Crews tighten our connector with a 13 mm socket and carry no torque wrench. Design the piece between socket and bolt that gives way at 15 Nm, within 1 Nm, whether dry or damp.

It sits on an M8 flange bolt. From the washer's top face, the bolt's flange is 17.9 mm across and tapers into the hexagon by 2.4 mm; the hexagon is 13 mm across flats (12.73 at the smallest) and ends at 8.1 mm. The washer is 22 mm wide and must not be rubbed.

The piece must stay on in transit. Once it has given way, what is left must pull off by hand, so that the same socket fits the steel. We need 500,000 a year, from a mould without side slides.

The break has to be repeatable, so one moulded wall decides it. The drive hexagon joins the collar through a hexagonal neck 0.8 mm thick. Its torsion modulus is 2 × 0.866 × 12.2² × 0.8 = 206 mm³, and at 73 MPa that gives 15 Nm. The core pin forms the inside of the neck, so the torque can be tuned there by breaking samples. Frost may raise it.

PBT-GF30 takes up hardly any water, which keeps damp and dry heads alike.

The neck lies in a recess 2 mm below the collar's top, so the broken edge stays under the rim. Above the collar, 7.7 mm of 13 mm hexagon takes the socket.

Below, a 13.1 mm hexagonal pocket drives the bolt. Three short ribs on a 12.4 mm circle grip even the smallest hexagon, but lightly, so the spent collar can be pulled off. The collar, 24 mm wide, is hollowed for the flange and stands 0.2 mm clear of the washer.

The part in FreeCAD (millimetres):

```python
"""Torque head. z = 0 is the collar's underside, 0.2 mm above the washer's top face."""

import math

import FreeCAD as App
import Part
from FreeCAD import Vector

DRAFT = 0.6
AF = 13
HEAD_H = 8.1
BEARING_D = 17.9
BEARING_T = 1.2
COLLAR_D, COLLAR_H, DRIVE_H, DRIVE_BORE = 24, 11.5, 7.7, 7.5
RIM_W, RIM_H, MOAT_D = 1, 0.4, 16.8
LIFT = 0.2  # the collar clears the washer
SOCKET_AF, RIB_AF, RIB_R, RIB_H = 13.1, 12.4, 0.4, 2  # light ribs: the spent collar pulls off by hand and bares the steel hexagon
NECK_Z, NECK_WALL = 9.5, 0.8  # an even hexagonal wall, 206 mm3 in torsion, shears at 15 Nm


def polar(radius, angle, z=0):
    a = math.radians(angle)
    return Vector(radius * math.cos(a), radius * math.sin(a), z)


def hexagon(across_flats, z, corner_r=0):
    reach = (across_flats / 2 - corner_r) / math.cos(math.radians(30))
    centres = [polar(reach, 60 * i, z) for i in range(6)]
    if corner_r == 0:
        return Part.makePolygon(centres + centres[:1])
    arcs = [[c + polar(corner_r, 60 * i + a) for a in (-30, 0, 30)] for i, c in enumerate(centres)]
    edges = []
    for i, arc in enumerate(arcs):
        edges.append(Part.Arc(*arc).toShape())
        edges.append(Part.LineSegment(arc[2], arcs[(i + 1) % 6][0]).toShape())
    return Part.Wire(edges)


def inset(height, taper):
    return height * math.tan(math.radians(taper))


top, recess = COLLAR_H + DRIVE_H, 2 * BEARING_T

head = Part.makeCone(COLLAR_D / 2, COLLAR_D / 2 - inset(COLLAR_H, DRAFT), COLLAR_H)
head = head.makeFillet(0.4, [e for e in head.Edges if e.CenterOfMass.z > COLLAR_H - 0.01])
rim_r = COLLAR_D / 2 - RIM_W
head = head.cut(Part.makeCone(rim_r - inset(RIM_H, 5), rim_r, RIM_H, Vector(0, 0, COLLAR_H - RIM_H)))
moat_h = COLLAR_H - NECK_Z
head = head.cut(Part.makeCone(MOAT_D / 2 - inset(moat_h, 1), MOAT_D / 2, moat_h, Vector(0, 0, NECK_Z)))

# drive hexagon, ISO 272
d = inset(top - NECK_Z, 0.5)
drive = Part.makeLoft([hexagon(AF, NECK_Z, 0.8), hexagon(AF - 2 * d, top, 0.8 - d)], True, True)
drive = drive.common(Part.makeCone(AF / 2 - 0.4 + top, AF / 2 - 0.4, top))
head = head.fuse(drive).removeSplitter()

# ribbed socket for the bolt's head, and the hollow that sets the neck
d = inset(HEAD_H, 0.5)
socket = Part.makeLoft([hexagon(SOCKET_AF + 2 * d, -LIFT), hexagon(SOCKET_AF, HEAD_H - LIFT)], True, True)
head = head.cut(socket)
neck_af, neck_top = AF - 2 * NECK_WALL, NECK_Z + NECK_WALL
neck = Part.makeLoft(
    [hexagon(neck_af + 2 * d, neck_top - HEAD_H, 0.4 + d), hexagon(neck_af, neck_top, 0.4)], True, True)
head = head.cut(neck)
ribs = [Part.makeCone(RIB_R / 2, RIB_R, RIB_H, polar(RIB_AF / 2 + RIB_R, angle, HEAD_H - LIFT - RIB_H))
        for angle in (30, 150, 270)]
head = head.multiFuse(ribs).removeSplitter()
head = head.cut(Part.makeCone(BEARING_D / 2 + 0.4, BEARING_D / 2 + 0.3, recess))
head = head.cut(Part.makeCone(DRIVE_BORE / 2 + 0.2, DRIVE_BORE / 2, top - recess, Vector(0, 0, recess)))

result = head.removeSplitter()
Part.show(result)
```
